Front half of a toy robot's white chest; 200,000 a year, indoor use, dropped by children. Datum in mm: x across, y above floor, z forward of the seam.

- Rear half: 2.6 x 8 tapping screws from behind at (±16, 210), (±17, 161.5); sockets 5.36 wide, 1 deep.
- Neck: 9.2 journal in a 1.5 O-ring at y 213.8.
- Shoulder roots: 10 thick, 5.6 at their inner tips, from (±30.5, 205), rising 18° outward; each carries a 15 mm click wheel.
- Pelvis collar: 25.2 x 31.4, through the floor at y 153.5; cover the pelvis's front, z 20.6.
- Lenses, fitted from inside: three 8.05 at x 0, ±10.5, y 184; one 4.65 at (0, 169.3).
- Button: 10.6, flange 12.8 with a 0.8 flat, at (0, 201); keep it upright.
- Sensor board: front face z 16.5, 2.2 screws at (±11, 197).
- Blue band: 0.5 deep in the skin, 2.45 pegs at (±21, 186).

Eight neighbours meet in this one shell, so I injection mould it in white ABS with a 1.8 mm wall and pull it straight forward. Lens, button and peg holes lie along that pull. The neck, shoulder and pelvis openings are halved in the seam, so the mould needs no slides. A solid belt round the waist would miss that wall: at 3.2 mm thick at the flanks and about 4 mm at the front corners, it would be likely to sink on its visible face and would slow the cycle. So I core it from behind on both sides, which leaves its face about 1.8 mm thick there. Across the front the belt rises too little above the floor for a core. It stays solid there, 2.6 mm thick in the middle and about 3.5 mm beside the cores, so it still misses the wall, may sink at those two spots and holds up the cycle.

The neck bore is 11.7 mm, which squeezes the O-ring by 17%. The shoulder holes are 10.2 mm, and a rib behind each wheel carries the root's tip. Lens bores are stepped, so a flange stops each lens from inside.

Two small lands stand 0.15 mm from the flat of the button's flange and stop it turning. The four main bosses enter the rear sockets by 1 mm and take shear off the screws. Ties fill the slits between the upper bosses and the wall, and start 9 mm from the seam, clear of the wheels' 7.5 mm radius. An apron 1.3 mm thick hangs before the pelvis.

CAD program (CadQuery, mm):

```python
"""Torso front."""

import math
import cadquery as cq

DRAFT = 1.0  # degrees, walls
PIN_DRAFT = 0.6  # degrees, bosses and ribs
SHUT_OFF = 3.0  # degrees, edges of notches on which cavity and core shut
FAR = 40  # beyond every shell, along its pull
RING_BORE = 11.7
PEG_D = 2.6
SPIGOT = 1.0  # a boss stands so far into the opposite sleeve
SMALL_SCREW = dict(d=2.2, length=6.5, head=4.2, high=1.8, pilot=1.75, boss=4.4, recess=4.7, sleeve=6.9)
LARGE_SCREW = dict(d=2.6, length=8, head=4.9, high=2.1, pilot=2.1, boss=5.2, recess=5.4, sleeve=7.6)
LEFT, RIGHT = 1, -1
SHOULDER = (30.5, 205)  # middle of the pad's inner face
SHOULDER_TILT = 18
CHEST = [(158, -24.6, 24.6, 22.6, 23.6, 2.8), (165.5, -27.4, 27.4, 23.2, 24.8, 2.8), (172, -31, 31, 24.4, 25.6, 2.8),
         (180, -33.2, 33.2, 26.3, 26, 2.8), (188, -34.3, 34.3, 27.2, 26, 2.8), (194, -34.6, 34.6, 27.4, 25.9, 2.8),
         (202, -33, 33, 27, 25.5, 2.8), (210, -30.6, 30.6, 24.8, 23.8, 2.8), (215, -28.8, 28.8, 20.6, 21, 2.9), (217.7, -27.4, 27.4, 14.5, 16.5, 3.2)]
WAIST = [(154.5, -25.3, 25.3, 20.4, 22.2, 3), (172, -25.5, 25.5, 20.6, 22.4, 3)]
BELT = [(134, -26, 26, 19.6, 23, 3), (139, -26.2, 26.2, 21.4, 23, 3), (146, -26.4, 26.4, 22.5, 23.2, 3), (154, -26.7, 26.7, 22.9, 23.6, 3),
        (159.5, -26.7, 26.7, 22.9, 23.6, 3), (163, -24.4, 24.4, 19.6, 21.2, 3)]


def polar(at, r, degrees):
    return at[0] + r * math.cos(math.radians(degrees)), at[1] + r * math.sin(math.radians(degrees))


COLLAR = (12.6, 15.7)  # half width, half depth
TORSO_WALL = 1.8
TORSO_BASE = 153.5
NECK_FLOOR = 214.7
TORSO_SCREWS = [(-16, 210), (16, 210), (-17, 161.5), (17, 161.5)]
BAND = [(12.5, 190, 12), (20, 195, 3.5), (40, 179), (40, 172.4), (26.6, 172.4, 3), (18.5, 180, 6), (6, 176.8, 25)]  # one half, drawn on past the flank
BAND_END = (0, 178, 14.6)  # its ends lie in a plane through this point
BAND_END_LEAN = 12  # square ends, where a round one would run out to a feather edge
BAND_PEGS, BAND_BOSS = [(-21, 186), (21, 186)], 20
BUTTON = (0, 201)
BUTTON_D = 10.6
BUTTON_FLANGE, BUTTON_FLAT = 12.8, 0.8  # its gate lies on a flat, so far inside the flange's rim
BUTTON_LAND, BUTTON_LAND_GAP = (1.4, 3.5, 1, 2), 0.15  # of the chest, along that flat: from, to, thickness, height
WINDOWS = [(-10.5, 184), (0, 184), (10.5, 184)]
WINDOW_D = 8
REMOTE_WINDOW = (0, 169.3)
REMOTE_WINDOW_D = 4.6
WINDOW_SEATS, REMOTE_SEAT, BUTTON_SEAT = [23.9, 24.4, 23.9], 22, 24.4  # where their flanges bear
SWELLING = [(9.4, 178), (7.2, 162, 6.4)]  # one half, round the remote's window
APRON = [(12.6, TORSO_BASE), (12.4, 142.2, 1), (7.5, 137.5, 1)]  # one half
APRON_T = 1.3
HEMS = [(6, 159.6, 9), (13, 165.4, 4), (45, 166.4)]  # half of the chest's lower edge
BELT_TOPS = [(30, 164.5), (16, 156.8, 30)]
BELT_CORE = [(17, 155.4), (30, 155.4), (30, 164), (22.4, 158.3), (17, 156.7)]  # one side, from the floor to at least 1.3 under the belt's top
SHOULDER_RING = 32.6  # the round seat behind each pad
SENSOR_BOARD_W = 16.5  # its front face
SENSOR_SCREWS = [(-11, 197), (11, 197)]
ROOT_D = 10
DETENT_S = (-7.9, -4.1)
ROOT_TIP = (5.6, -10.4)  # an inner journal: diameter and end
STRIP = (23, 5.4, 0.4)
STRIP_W = 7.6


def slope(degrees):
    return math.tan(math.radians(degrees))


def rank(values, limit):
    """How many of the rising values do not exceed the limit."""
    return sum(v <= limit for v in values)


def running(steps):
    """The running total of the steps, from 0."""
    totals = [0]
    for step in steps:
        totals.append(totals[-1] + step)
    return totals


def mirrored(half):
    """A whole outline from its half at +x."""
    return [*half, *((-c[0], *c[1:]) for c in reversed(half) if c[0])]


def rect(x0, x1, y0, y1, r=0):
    return [(x0, y0, r), (x1, y0, r), (x1, y1, r), (x0, y1, r)]


def outline(corners, z=0, grow=0):
    """A closed wire through corners (x, y, radius), grown all round."""
    points = [cq.Vector(c[0], c[1], z) for c in corners]
    turn = math.copysign(1, sum(a.x * b.y - b.x * a.y for a, b in zip(points, points[1:] + points[:1])))
    bends = []
    for k, p in enumerate(points):
        u, v = (p - points[k - 1]).normalized(), (points[(k + 1) % len(points)] - p).normalized()
        bend = math.atan2(u.cross(v).z, u.dot(v))
        p = p + cq.Vector(u.y + v.y, -u.x - v.x, 0) * (turn * grow / (1 + u.dot(v)))
        r = max(corners[k][2] + grow * math.copysign(1, bend * turn), 0.1) if corners[k][2:] and corners[k][2] else 0
        run = r * math.tan(abs(bend) / 2)
        bends.append((p - u * run, p + (v - u).normalized() * (r / math.cos(bend / 2) - r) if r else None, p + v * run))
    edges = []
    for (start, middle, end), following in zip(bends, bends[1:] + bends[:1]):
        if middle is not None:
            edges.append(cq.Edge.makeThreePointArc(start, middle, end))
        edges.append(cq.Edge.makeLine(end, following[0]))
    return cq.Wire.assembleEdges(edges)


def prism(corners, z0, z1, draft=0.0, grow=0.0):
    """The outline at z0, drawn out to z1; a positive draft widens it on the way."""
    if not draft:
        return cq.Solid.extrudeLinear(outline(corners, z0, grow), [], cq.Vector(0, 0, z1 - z0))
    return cq.Solid.makeLoft([outline(corners, z0, grow), outline(corners, z1, grow + abs(z1 - z0) * slope(draft))], True)


def notch(corners, deep):
    """A notch in a shell's rim: the outline is its floor, from which it widens to past the seam."""
    return prism(corners, deep, -1, SHUT_OFF)


def post(at, d, z0, z1, draft=0.0):
    """A round post of diameter d at z0; a positive draft widens it toward z1."""
    base = cq.Plane(origin=(*at, z0), xDir=(0.8, 0.6, 0), normal=(0, 0, 1))
    high = z1 - z0
    solid = cq.Solid.makeCone(d / 2, d / 2 + high * slope(draft), high) if draft else cq.Solid.makeCylinder(d / 2, high)
    return solid.moved(base.location)


def turned(profile, at=(0, 0)):
    """A profile of (radius, z) revolved about an upright axis."""
    plane = cq.Plane(origin=(*at, 0), xDir=(0.8, 0.6, 0), normal=(0.6, -0.8, 0))
    return cq.Workplane(plane).polyline(profile).close().revolve(360, (0, 0, 0), (0, 1, 0)).val()


def bore(d, y0, y1):
    """A round hole along the y axis, in the seam."""
    plane = cq.Plane(origin=(0, y0, 0), xDir=(0, 0, -1), normal=(0, 1, 0))
    return cq.Solid.makeCylinder(d / 2, y1 - y0).moved(plane.location)


def rib(corners, z0):
    return prism(corners, z0, FAR, PIN_DRAFT)


def pilot(at, screw=SMALL_SCREW, z0=0):
    """The hole of a tapping screw, from its mouth at z0; it narrows, for draft."""
    r, deep = screw["pilot"] / 2, 9 * screw["pilot"]
    return turned([(0, z0 - 2), (r, z0 - 2), (r, z0), (r - deep * slope(PIN_DRAFT), z0 + deep), (0, z0 + deep)], at)


def boss(at, screw=SMALL_SCREW, z0=0):
    """A boss for a tapping screw, cored down to the wall."""
    return post(at, screw["boss"], z0 or -SPIGOT, FAR, PIN_DRAFT).cut(pilot(at, screw, z0))


def tie(at, toward, wide, z0):
    """Fills the slit between a boss and the wall that lies toward that angle."""
    return rib(rect(1.3, 7, -wide / 2, wide / 2), z0).moved(cq.Location((*at, 0), (0, 0, 1), toward))


def spigot(at, screw=SMALL_SCREW):
    """The end of a boss that enters the opposite sleeve, with a lead-in on both edges."""
    r, hole = screw["boss"] / 2, screw["pilot"] / 2
    return turned([(hole, 0), (r, 0), (r, 0.3 - SPIGOT), (r - 0.3, -SPIGOT), (hole + 0.2, -SPIGOT), (hole, 0.2 - SPIGOT)], at)


def together(*shapes):
    """Several shapes on one stack, to be joined or cut in one go."""
    return cq.Workplane().newObject(list(shapes))


def above_seam(shape):
    return shape.intersect(cq.Solid.makeBox(600, 600, 100, cq.Vector(-300, -300, 0)))


def blend(rows):
    """Rows at fine steps, on curves that pass through the given ones and never overshoot them."""
    steps = [math.hypot(b[0] - a[0], max(abs(v - u) for u, v in zip(a[1:5], b[1:5]))) for a, b in zip(rows, rows[1:])]
    rates = [[(v - u) / h for u, v in zip(a, b)] for a, b, h in zip(rows, rows[1:], steps)]
    slopes = [rates[0], *([2 * p * q / (p + q) if p * q > 0 else 0 for p, q in zip(a, b)] for a, b in zip(rates, rates[1:])), rates[-1]]
    fine = []
    for k, h in enumerate(steps):
        for t in (i / math.ceil(h * 8) for i in range(math.ceil(h * 8))):
            fine.append([(1 + 2 * t) * (1 - t) ** 2 * a + t * (1 - t) ** 2 * h * p + t * t * (3 - 2 * t) * b + t * t * (t - 1) * h * q
                         for a, b, p, q in zip(rows[k], rows[k + 1], slopes[k], slopes[k + 1])])
    return [*fine, list(rows[-1])]


def sunk(fine, inset):
    """The rows of a surface that lies so far under the given one (or over it, if negative)."""
    if not inset:
        return fine
    heights, way, out = [r[0] for r in fine], math.copysign(1, inset), []
    low, high = heights[0] + max(inset, 0), heights[-1] - max(inset, 0)
    for y in (low + (high - low) * (h - heights[0]) / (heights[-1] - heights[0]) for h in heights):
        near = [(r, math.sqrt(max(inset**2 - (r[0] - y) ** 2, 0)))
                for r in fine[max(rank(heights, y - abs(inset)) - 1, 0):rank(heights, y + abs(inset)) + 1]]
        sizes = [s * way * min(s * way * r[i] - reach for r, reach in near) for i, s in ((1, -1), (2, 1), (3, 1), (4, 1))]
        out.append([y, *sizes, *fine[rank(heights, y) - 1][5:]])
    return out


def section(row, tilt):
    """The arch of the front half at a row. Its feet lie just past the seam, and its sides lean in for draft."""
    y, x0, x1, deep = *row[:3], max(row[3], 0.6) + 1
    middle, wide, lean = (x0 + x1) / 2, (x1 - x0) / 2, slope(1.5 * DRAFT) * deep
    fine = []
    for k in range(401):
        t = k * math.pi / 400
        n = row[5] + (row[6] - row[5]) * (1 + math.cos(t)) / 2
        rise = math.sin(t) ** (2 / n) if 0 < k < 400 else 0
        fine.append(cq.Vector(middle + (wide - lean * (rise - 1 / deep)) * math.copysign(abs(math.cos(t)) ** (2 / n), math.cos(t)),
                              y + tilt * (deep * rise - 1), deep * rise - 1))
    run = running((b - a).Length for a, b in zip(fine, fine[1:]))
    points = [fine[0]]
    for k in range(1, 14):
        s = run[-1] * k / 14
        i = rank(run, s) - 1
        points.append(fine[i] + (fine[i + 1] - fine[i]) * ((s - run[i]) / (run[i + 1] - run[i])))
    points.append(fine[-1])
    ways = [cq.Vector(-lean, way * tilt * deep, way * deep).normalized() * (run[-1] / 14) for way in (1, -1)]
    arch = cq.Edge.makeSpline(points, tangents=ways, parameters=list(range(15)), scale=False)
    return cq.Wire.assembleEdges([arch, cq.Edge.makeLine(points[-1], points[0])])


def skin(rows, inset=0.0):
    """The front half of a smooth body through rows, with draft on both its ends; with inset, the same under a wall that thick."""
    fine = sunk(blend([(*r, r[5]) for r in rows]), inset)
    run = running(math.hypot(b[0] - a[0], 1.5 * max(abs(v - u) for u, v in zip(a[1:5], b[1:5]))) for a, b in zip(fine, fine[1:]))
    count, arches = min(3 * len(rows), 30), []
    for k in range(count + 1):
        i = min(rank(run, run[-1] * k / count), len(run) - 1) - 1
        t = (run[-1] * k / count - run[i]) / (run[i + 1] - run[i])
        row = [a + (b - a) * t for a, b in zip(fine[i], fine[i + 1])]
        arches.append(section(row, slope(DRAFT) * (1 - 2 * (row[0] - fine[0][0]) / (fine[-1][0] - fine[0][0]))))
    return above_seam(cq.Solid.makeLoft(arches))


def shoulder_plane(side):
    """x runs across the shoulder's axis, y outward along it."""
    return cq.Location((side * SHOULDER[0], SHOULDER[1], 0), (0, 0, 1), side * (SHOULDER_TILT - 90))


def torso_body(inset=0.0):
    face = polar(SHOULDER, -0.6, SHOULDER_TILT)
    edge = mirrored([*HEMS, (45, 180), polar(face, -20, 90 + SHOULDER_TILT), polar(face, 17, 90 + SHOULDER_TILT), (14.6, 221),
                     (10.4, NECK_FLOOR)])
    ring = bore(SHOULDER_RING - 2 * inset, -9, 2).intersect(prism(rect(-20, 20, -10, 3), 0, FAR))
    top = prism(rect(-50, 50, 217 - inset, 230), -1, FAR, DRAFT)
    return (
        cq.Workplane(obj=skin(CHEST, inset))
        .union(together(*(ring.moved(shoulder_plane(side)).cut(top) for side in (LEFT, RIGHT))))
        .intersect(prism(edge, -1, FAR, -DRAFT, -inset))
        .union(skin([(WAIST[0][0] - (1 if inset else 0), *WAIST[0][1:]), WAIST[1]], inset))
        .val()
    )


def torso_outside():
    belt_edge = mirrored([*reversed(APRON), (30, TORSO_BASE), *BELT_TOPS])
    return (
        cq.Workplane(obj=torso_body())
        .union(skin(BELT).intersect(prism(belt_edge, -1, FAR, -DRAFT)))
        .union(prism(mirrored(SWELLING), 22.2, 24.7, -35))
    )


def torso_notches():
    """Openings for neck, shoulder roots and the pelvis's collar."""
    wide, deep = COLLAR
    return [bore(RING_BORE, 211, 222), *(bore(ROOT_D + 0.2, -4, 6).moved(shoulder_plane(side)) for side in (LEFT, RIGHT)),
            notch(rect(-wide - 0.1, wide + 0.1, 125, 156.7), deep + 0.15)]


def apron_hollow():
    """The front of the pelvis lies behind the apron."""
    hollow = skin([(125, -26, 26, 17, 23, 3), *BELT[1:]], APRON_T).intersect(prism(rect(-20, 20, 124, TORSO_BASE + 0.7), -1, FAR, -DRAFT))
    return hollow.intersect(notch(rect(-13.1, 13.1, 120, 160), 23))


def belt_cores():
    """Pockets behind the belt's flanks and front corners, open to the seam, leave it the torso's wall."""
    inside = skin(BELT, TORSO_WALL)
    return [inside.intersect(prism([(side * x, y) for x, y in BELT_CORE], -1, 24, -DRAFT)) for side in (LEFT, RIGHT)]


def behind_band(gap):
    return prism(rect(-60, 60, -50, 50), -gap, -FAR).moved(cq.Location(BAND_END, (1, 0, 0), -BAND_END_LEAN))


def band_recess(gap=0.1):
    return prism(mirrored(BAND), 8, FAR, PIN_DRAFT, gap).cut(behind_band(gap)).cut(skin(CHEST, 0.6))


def lens_seat(at, d, seat):
    """A bore for a lens, which is pressed in from inside until its flange meets the seat."""
    r, lean = d / 2, slope(PIN_DRAFT)
    return turned([(0, seat - 2.6), (r + 0.76, seat - 2.6), (r + 0.72, seat), (r, seat), (r - 8 * lean, seat + 8), (0, seat + 8)], at)


def root_cradles():
    """A rib behind each detent wheel is the arm's inner bearing."""
    cradle = rib(rect(-4.2, 4.2, DETENT_S[0] - 1.95, DETENT_S[0] - 0.75), -1).cut(bore(ROOT_TIP[0] + 0.2, ROOT_TIP[1] - 1, DETENT_S[0]))
    return [cradle.moved(shoulder_plane(side)) for side in (LEFT, RIGHT)]


def button_lands():
    """They face the flat of the button's flange, one on each side of its gate, and keep the button upright."""
    (start, end, thick, high), (x, y) = BUTTON_LAND, BUTTON
    face = x + BUTTON_FLANGE / 2 - BUTTON_FLAT + BUTTON_LAND_GAP
    return [rib(rect(face, face + thick, *sorted((y + s * start, y + s * end))), BUTTON_SEAT - high) for s in (1, -1)]


def make_torso_front():
    tubes = prism(rect(WINDOWS[0][0] - 5.8, WINDOWS[2][0] + 5.8, WINDOWS[0][1] - 5.8, WINDOWS[0][1] + 5.8, 5.7), 22, FAR, PIN_DRAFT)  # seats of the three windows
    seats = [post(BUTTON, BUTTON_D + 4.8, BUTTON_SEAT - 0.8, FAR), post(REMOTE_WINDOW, REMOTE_WINDOW_D + 3.6, REMOTE_SEAT - 0.8, FAR),
             *(post(at, 5, BAND_BOSS, FAR, PIN_DRAFT) for at in BAND_PEGS)]
    bosses = [*(boss(at, LARGE_SCREW) for at in TORSO_SCREWS), *(boss(at, z0=SENSOR_BOARD_W) for at in SENSOR_SCREWS)]
    bosses += [tie(at, toward, 4, STRIP_W + STRIP[2] + 1) for at, toward in zip(TORSO_SCREWS, (180 - SHOULDER_TILT, SHOULDER_TILT))]
    hollow = torso_body(TORSO_WALL).cut(tubes, *seats, *button_lands(), *bosses, *root_cradles())
    return (
        torso_outside()
        .cut(hollow)
        .union(together(*(spigot(at, LARGE_SCREW) for at in TORSO_SCREWS)))
        .cut(together(apron_hollow(), *belt_cores()))
        .cut(together(band_recess(), *torso_notches()))
        .cut(together(*(lens_seat(at, WINDOW_D, seat) for at, seat in zip(WINDOWS, WINDOW_SEATS))))
        .cut(together(lens_seat(REMOTE_WINDOW, REMOTE_WINDOW_D, REMOTE_SEAT),
                      post(BUTTON, BUTTON_D + 2.6, 21, BUTTON_SEAT).cut(*button_lands()),
                      *(post(at, PEG_D, 18, FAR) for at in BAND_PEGS)))
        .cut(together(turned([(0, 20), (BUTTON_D / 2 + 0.2, 20), (BUTTON_D / 2 + 0.2, 26.2), (BUTTON_D / 2 + 1.6, 28), (0, 28)], BUTTON)))
    )


result = make_torso_front()
```
